A depth camera looks out through a notch in the painted front cover of a robot's base, and this piece lines that notch so that nothing behind it shows. Seen from the front, the notch is 92 mm wide at its bottom, 126 mm at the cover's top edge 29 mm higher, with 10 mm corners. The cover's face is bowed at 1,100 mm radius and leans 2.5° from upright, outward toward its foot. Its top edge has a 0.8 mm chamfer.

The camera looks up at 25° through a dark pane, 72 × 23 × 2 mm, fixed behind this piece. The pane's clear field, 64 × 16 mm, is centred 14.5 mm above the notch's bottom and about 15 mm behind the cover's face. The piece is bonded in, carries no load, is wiped daily and is seen by guests. 1,500 a year.

What is needed is a scoop: a face square to the camera's view, with sides that run out to the notch's edge. Folded sheet could not follow the bowed front or the rounded corners, and at this volume a small mould pays. I choose ABS, which bonds and paints well.

The face leans back 25°, so the pane lies flat behind it and the camera looks straight through. Seen from the front, its opening is 64 × 16 mm with 5 mm corners.

The wall is 2.5 mm thick at the face and about 2.1 mm at the sides. Where face and sides meet, the visible inside corner has a radius of 1.5 mm and the back 4 mm, so the wall keeps its thickness round the bend. The sides widen toward the front, which lets the core draw straight out. The front edge is trimmed to the cover's own bow and lean, and at the very top to its 0.8 mm chamfer, so it ends flush all the way. Without that chamfer, the two top front corners would stand about 0.5 mm proud of the cover, sharp under the cloth. A small round pad on the hidden back takes the sprue, and the gate's scar never shows.

The part in build123d (millimetres):

```python
"""Sensor bezel, drawn in its place on the robot: z is the height above the floor, the front faces -y, and the notch's bottom is at z = 200."""

import functools
import math
from build123d import *

BASE_TOP = 229
HALF_WIDTH, FRONT, REAR = 211, 225, 240
BOW, CORNER = 1100, 88  # radii of the ends and of the corners
WALL_LEAN = 2.5
THIN_WALL = 2.5
SLOT_HIGH = 156
NOTCH_TOP, NOTCH_BOTTOM, NOTCH_LOW, NOTCH_BACK = 126, 92, 200, -211
WINDOW_W = 64
WINDOW_H = 16
WINDOW_Z = 214.5
BEZEL_BLEND = 4
WINDOW_TILT = 25  # the depth camera looks from 7.5 degrees down to 57.5 up: 700 ahead, it sees all from 125 to 1310 above the floor
tan = lambda a: math.tan(math.radians(a))
WINDOW = Pos(0, NOTCH_BACK, WINDOW_Z) * Rot(-WINDOW_TILT, 0, 0)  # middle of the bezel's leaning face, with y into it
UP = (Align.CENTER, Align.CENTER, Align.MIN)


def symmetric(half):
    """A closed outline from its right half."""
    return [*half, *((-x, y) for x, y in reversed(half) if x)]


def across(y):
    """A plane at that y, with x to the right and z up; its normal points to -y."""
    return Plane.XZ.offset(-y)


def cone(plane, points, d, length, draft=1.0):
    """Drafted pegs, d across at the plane, that taper along its normal; a negative draft widens them."""
    with BuildPart() as pegs:
        with Locations(plane), Locations(*points):
            Cone(d / 2, d / 2 - length * tan(draft), length, align=UP)
    return pegs.part


def flare(z):
    return (BASE_TOP - z) * tan(WALL_LEAN)


@functools.cache
def plan(grow=0.0):
    """Outline of the base: straight flanks, bowed ends and round corners."""
    with BuildSketch() as outline:
        Rectangle(2 * (HALF_WIDTH + grow), BOW)
        for y in (BOW - FRONT, REAR - BOW):
            with Locations((0, y)):
                Circle(BOW + grow, mode=Mode.INTERSECT)
        fillet([v for v in outline.vertices() if abs(v.X) > HALF_WIDTH + grow - 1], CORNER + grow)
    return outline.sketch


@functools.cache
def hull(grow, low, high=BASE_TOP):
    """The leaning body of the base between two heights."""
    with BuildPart() as body:
        extrude(Pos(0, 0, low) * plan(grow + flare(low)), amount=high - low, dir=(0, 0, 1), taper=WALL_LEAN)
    return body.part


def notch_outline(grow=0.0):
    """The sensor notch seen from the front; it runs on above the base."""
    spread = (NOTCH_TOP - NOTCH_BOTTOM) / 2 / (BASE_TOP - NOTCH_LOW)
    with BuildSketch() as outline:
        Polygon(*symmetric([(NOTCH_BOTTOM / 2, NOTCH_LOW), (NOTCH_TOP / 2 + 20 * spread, BASE_TOP + 20)]), align=None)
        fillet(outline.vertices().group_by(Axis.Y)[0], 10)
        if grow:
            offset(amount=grow, kind=Kind.INTERSECTION)
    return outline.sketch


def bezel_body(inset=0.0):
    """The scoop of the sensor bezel; with inset, what lies that far inside its back."""
    rows = [(-FRONT - 4, 0), (-FRONT + 5, -0.2), (-FRONT + 27, -6)]
    with BuildPart() as body:
        loft([across(y) * notch_outline(grow - inset * 0.85) for y, grow in rows], ruled=True)
        split(bisect_by=Plane(WINDOW * across(THIN_WALL - inset).location), keep=Keep.TOP)
        fillet(body.faces().filter_by(Plane(WINDOW * Plane.XZ.location))[0].edges(), BEZEL_BLEND - inset)
    return body.part


BEZEL_TOP = Plane((0, -FRONT, BASE_TOP), z_dir=(0, tan(3.5), 1))
BEZEL_GATE = (WINDOW_W / 2 + 10, NOTCH_BACK + 9, WINDOW_Z + 8)  # a pad for the sprue, on its back

with BuildPart() as cover:  # the front cover's outside, with the chamfer round its top edge
    add(hull(0, SLOT_HIGH))
    chamfer(cover.edges().group_by(Axis.Z)[-1], 0.8)

with BuildPart() as bezel:
    add(bezel_body())
    add(cover.part, mode=Mode.INTERSECT)
    split(bisect_by=BEZEL_TOP, keep=Keep.BOTTOM)
    add(cone(across(BEZEL_GATE[1]), [BEZEL_GATE[::2]], 3, 4, -3))
    add(bezel_body(THIN_WALL), mode=Mode.SUBTRACT)
    with BuildSketch(across(NOTCH_BACK)):
        with Locations((0, WINDOW_Z)):
            RectangleRounded(WINDOW_W, WINDOW_H, 5)
    extrude(amount=WINDOW_H / 2, both=True, mode=Mode.SUBTRACT)

result = bezel.part
```
